This upright stands at the back of a wall printer's frame and holds the foot of the mast's brace. Datum: middle of its foot, x across the frame, front toward the mast.
- It stands on a flat rail and is located by a 10 mm dowel, 30 mm long, at x +20, half of it in the post.
- Its top is 654 mm up, level with a crossbar. A 6 mm cap lies on it; two M8 screws at x ±20 reach 19 mm into the post.
- The brace loads the cap with 200 N, 19 degrees off vertical.
- Corner brackets meet both sides, x ±40, with M8 screws on the centre line at 45 and 130 mm height.
- On the front, a diagonal is held by M8 at x ±20, height 119 mm, and a cabinet by M6 at x -20, heights 470 and 600 mm.
- The back is in view and gets wiped.
- 50 a year.

Three faces need threads at many heights, so I take slotted 80 x 40 extrusion and let sliding nuts give them. The 80 mm side fills the width between the brackets. The slots are open at the front and on both sides; the back is the closed version, with nothing to catch dirt.

The section's two cores lie at x ±20, right under the cap's screws. They are 6.8 mm, the tapping size for M8, so the top only needs a tap run 27 mm deep, past the screws' 19 mm.

At the foot, the core at x +20 is reamed to 9.97 mm and 15 mm deep, a press fit for half the dowel. The other core stays as it is.

The brace's 200 N is little for this section. The work is one saw cut at each end, two threads and one reamed hole.

The model, in build123d:

```python
"""Rear post. The origin is at half its height: the foot lies at z = -327, and the front faces +y."""

import math
from functools import cache
from build123d import *

Z = Vector(0, 0, 1)
BOTH = (-1, 1)
LEAD_IN = 0.5
GRID = 40
SLOT, LIP, GROOVE, CHAMBER = 8, 4.5, 12.2, 20
CORE, CORE_TAP = 6.8, 27
PROFILE_R = 3
DECK_Z = 140
RAIL_Y = 195
POST_TOP = 794
DOWELS, DOWEL_LONG = {-GRID / 2: 8, GRID / 2: 10}, 30  # diameters by x; this post has only the 10 mm one
KEY_DOWEL = DOWELS[GRID / 2]
POST_DOWELS = {s: Vector(GRID / 2, s * RAIL_Y, DECK_Z) for s in BOTH}


def on_z(z, spots):
    return [Vector(x, y, z) for x, y in spots]


def facing(origin, way, across=None):
    """A place at origin whose z points along way."""
    return Plane(origin=Vector(origin), x_dir=across, z_dir=way).location


def pegs(spots, way, d, length, mode=Mode.ADD):
    with Locations(*[facing(spot, way) for spot in spots]):
        Cylinder(d / 2, length, align=(Align.CENTER, Align.CENTER, Align.MIN), mode=mode)


def holes(spots, way, d, depth):
    pegs(spots, way, d, depth, Mode.SUBTRACT)


def funnels(spots, way, mouth, d):
    with Locations(*[facing(spot, way) for spot in spots]):
        Cone(mouth / 2, d / 2, (mouth - d) / 2, align=(Align.CENTER, Align.CENTER, Align.MIN), mode=Mode.SUBTRACT)


def seats(spots, way, d, depth):
    """Reamed or bored holes with their lead-in."""
    holes(spots, way, d, depth)
    funnels(spots, way, d + 2 * LEAD_IN, d)


def core_seats(spots, way, d, depth):
    """Seats in a profile's core; they end in the drill's cone."""
    seats(spots, way, d, depth)
    with Locations(*[facing(Vector(spot) + way * depth, way) for spot in spots]):
        Cone(d / 2, CORE / 2, (d - CORE) / 2 / math.tan(math.radians(59)), align=(Align.CENTER, Align.CENTER, Align.MIN), mode=Mode.SUBTRACT)


SIDES = {"N": 0, "W": 90, "S": 180, "E": 270}


def mirrored(half):
    return [*half, *[(-x, y) for x, y in reversed(half)]]


def groove(face, opening=True):
    """A groove in the face at y = face, or its chamber under a smooth skin."""
    mouth = [(SLOT / 2, face + 1), (SLOT / 2, face - LIP)] if opening else []
    return mirrored([*mouth, (CHAMBER / 2, face - LIP), (CHAMBER / 2, face - 6.6), (4.6, face - GROOVE)])


@cache
def profile(wide, high, smooth=""):
    """Section of a slotted profile; smooth names its closed sides, N being +y."""
    with BuildSketch() as section:
        RectangleRounded(wide, high, PROFILE_R)
        for side, turn in SIDES.items():
            along, face = (wide, high / 2) if side in "NS" else (high, wide / 2)
            with Locations(Rot(0, 0, turn)):
                with GridLocations(GRID, 1, along // GRID, 1):
                    Polygon(*groove(face, side not in smooth)[::-1], align=None, mode=Mode.SUBTRACT)
                if along > GRID:
                    Polygon(*mirrored([(11, -1), (11, face - 12.4), (7, face - 8), (7, face - 3)]), align=None, mode=Mode.SUBTRACT)
        with GridLocations(GRID, GRID, wide // GRID, high // GRID):
            Circle(CORE / 2, mode=Mode.SUBTRACT)
        with GridLocations(wide - 10, high - 10, 2, 2):
            RectangleRounded(5, 5, 1, mode=Mode.SUBTRACT)
    return section.sketch


def bar(section, plane, length):
    """A length of profile, centred on the plane."""
    extrude(plane.offset(-length / 2) * section, length, dir=plane.z_dir)


POST_LONG = POST_TOP - DECK_Z
POST_MID = (POST_TOP + DECK_Z) / 2
PAIR = [(s * GRID / 2, 0) for s in BOTH]

with BuildPart() as post:
    bar(profile(2 * GRID, GRID, "S"), Plane.XY, POST_LONG)
    holes(on_z(POST_LONG / 2, PAIR), -Z, 8, CORE_TAP)
    core_seats([POST_DOWELS[-1] - (0, -RAIL_Y, POST_MID)], Z, KEY_DOWEL - 0.03, DOWEL_LONG / 2)

result = post.part
```
